The foot carries one corner of a 63 g walking robot and must roll smoothly as its leg swings 7.5° one way and 8° the other. It is held at the leg's end by a central M1.4 screw, the datum. Round the screw stands a boss 2.8 mm across and 0.8 mm high, and a flat plate, 5.4 mm square, clamps down over it. Two lugs with a gap of 1.2 mm stand 3 to 4 mm below the screw. The floor lies 35.6 mm below the screw. A fall puts 2 N up through the foot, and a knock 1 N along the direction of walking. The robot crosses ridges 2 mm high on a dry laboratory bench. Twenty feet are needed a year.

A single spring wire can be fastening, shin and sole at once, and at twenty a year it needs only a bending jig. With a diameter of 1 mm it fits between the lugs, and stands higher than the boss, so the plate clamps the wire itself.

The top is an open eye, bent to 2 mm radius at the wire's centre, which leaves 0.1 mm round the boss. Two small bends bring the shin back under the screw.

Below, the wire swings out and returns in a bow of 10.2 mm radius, centred under the shin. The load therefore stays in line with the leg, and the sole rolls through the whole swing. The toe rises 45° past the lowest point, so it rides up on ridges.

The fall gives 2 × 10.2 / 0.098 = 208 MPa, and the knock, 32.9 mm below the clamping plate's edge, 335 MPa. Both are low for hard-drawn spring steel.

CAD program (CadQuery, mm):

```python
"""Foot. Z counts downward from the screw's axis, so the floor lies at Z = +35.6; the toe points toward -X."""

import math
import cadquery as cq

FOOT_D = 1
LOOP_R, LOOP_NECK = 2, 60           # its eye round the screw, and the two bends that bring the shin under it
LOOP_SIDE, LOOP_TAIL = 0.2, 2       # the eye's straight sides
LOOP_END = LOOP_SIDE + 2 * LOOP_R * math.sin(math.radians(LOOP_NECK))
SHIN, ANKLE_R, ANKLE_ANGLE, SOLE_R, SOLE_ANGLE = 9, 6, 52, 10.2, 187
INSTEP = ((SOLE_R + ANKLE_R) * math.cos(math.radians(ANKLE_ANGLE)) - ANKLE_R) / math.sin(math.radians(ANKLE_ANGLE))     # centres the sole under the shin


def foot_line():
    """The wire's centre line, from the free end of its eye to the toe. The eye lies across the leg, the hook along the body."""
    neck = LOOP_R * (1 - math.cos(math.radians(LOOP_NECK)))
    top = (
        cq.Workplane("YZ")
        .moveTo(-LOOP_R, LOOP_TAIL)
        .lineTo(-LOOP_R, 0)
        .threePointArc((0, -LOOP_R), (LOOP_R, 0))
        .lineTo(LOOP_R, LOOP_SIDE)
        .tangentArcPoint((neck, (LOOP_SIDE + LOOP_END) / 2), relative=False)
        .tangentArcPoint((0, LOOP_END), relative=False)
        .wire()
    )

    sin, cos = math.sin(math.radians(ANKLE_ANGLE)), math.cos(math.radians(ANKLE_ANGLE))
    ankle = (ANKLE_R * (1 - cos), SHIN + ANKLE_R * sin)
    instep = (ankle[0] + INSTEP * sin, ankle[1] + INSTEP * cos)
    sole = (instep[0] - SOLE_R * cos, instep[1] + SOLE_R * sin)     # centre of the sole's arc
    toe = math.radians(SOLE_ANGLE - ANKLE_ANGLE)
    hook = (
        cq.Workplane("XZ")
        .moveTo(0, LOOP_END)
        .lineTo(0, SHIN)
        .tangentArcPoint(ankle, relative=False)
        .lineTo(*instep)
        .tangentArcPoint((sole[0] + SOLE_R * math.cos(toe), sole[1] + SOLE_R * math.sin(toe)), relative=False)
        .wire()
    )
    return cq.Wire.assembleEdges(top.val().Edges() + hook.val().Edges())


line = foot_line()
foot = (
    cq.Workplane("XY", origin=(0, -LOOP_R, LOOP_TAIL))
    .circle(FOOT_D / 2)
    .sweep(cq.Workplane(obj=line))
)

result = foot
```
